Presses a carbon brush on a motor's commutator and feeds it with current. Origin on the commutator's axis, at the middle of the brush's height.

- Brush: on +Y, 2 mm wide, 3.2 mm high, its back at y 4.5 mm when new. A solderable stub, 1.1 × 1.7 mm, stands out of the back.
- Terminal: a flat face at x −8.4 mm that looks toward the axis, from y −1.6 to 1.6 mm, for soldering.
- Force: 0.2 to 0.3 N on a new brush, and at least 0.1 N after 1.5 mm of wear.
- Current: 1.2 A running, 2.5 A at a cold start.
- Room: inside a 10.4 mm radius. The holder's floor is 2.1 mm below the origin, and a turning ring begins 2.45 mm above it.
- The surroundings reach about 80 °C.
- 100,000 a year, two per motor.

A long, soft spring loses least force as the brush wears. I bend the leaf into an L and let both legs flex: one runs 9.4 mm behind the brush to the bend, the other 5.6 mm from there, and only its last 3.2 mm lies on the terminal and is soldered.

Phosphor bronze strip, spring-hard, both conducts and springs. It is 0.1 mm thick and 3.6 mm high, which covers the brush and clears floor and ring. The bend is 90° as fitted, with a 0.5 mm inside radius. The press tool bends it about 20° further, which gives 2.9 mm of travel and an estimated 0.26 N on a new brush. After 1.5 mm of wear about half remains.

Stress at the bend is 0.26 × 8.3 / (3.6 × 0.1² / 6) = 360 MPa, which spring-hard bronze bears. A 1.2 × 1.8 mm window locates the brush's stub for soldering.

The model, in build123d:

```python
"""Brush leaf."""

import math
from functools import cache
from build123d import *

COMMUTATOR_D = 5
BRUSH_L = 2
STUB_W, STUB_H, STUB_PLAY = 1.1, 1.7, 0.1
LEAF_AT = COMMUTATOR_D / 2 + BRUSH_L
LEAF_T, LEAF_W, LEAF_TIP = 0.1, 3.6, 1.6
LEAF_BEND = 90
LEAF_BEND_R = 0.5
TERMINAL_AT, TERMINAL_T = 8.65, 0.5
TERMINAL_HEAD_W = 3.2


def polar(radius, angle):
    return Vector(radius * math.cos(math.radians(angle)), radius * math.sin(math.radians(angle)))


def centre_line(start, heading, steps):
    """The middle of a bent strip or wire: a step is a straight length, or (angle to the left, radius)."""
    point, way = Vector(start), polar(1, heading)
    with BuildLine() as path:
        for step in steps:
            edge = JernArc(point, way, step[1], step[0]) if isinstance(step, tuple) else Line(point, point + way * step)
            point, way = edge @ 1, edge % 1
    return path.wire()


LEAF_KNEE = TERMINAL_AT - TERMINAL_T / 2 - LEAF_BEND_R - LEAF_T
LEAF_LEG = LEAF_AT - LEAF_BEND_R + TERMINAL_HEAD_W / 2
LEAF_STEPS = [LEAF_TIP + LEAF_KNEE, (LEAF_BEND, LEAF_BEND_R + LEAF_T / 2), LEAF_LEG]


@cache
def make_brush_leaf():
    path = centre_line((LEAF_TIP, LEAF_AT + LEAF_T / 2), 180, LEAF_STEPS)
    with BuildPart() as leaf:
        with BuildSketch():
            trace(path.edges(), LEAF_T)
        extrude(amount=LEAF_W / 2, both=True)
        with Locations((0, LEAF_AT)):
            Box(STUB_W + STUB_PLAY, 1, STUB_H + STUB_PLAY, mode=Mode.SUBTRACT)
    return leaf.part


result = make_brush_leaf()
```
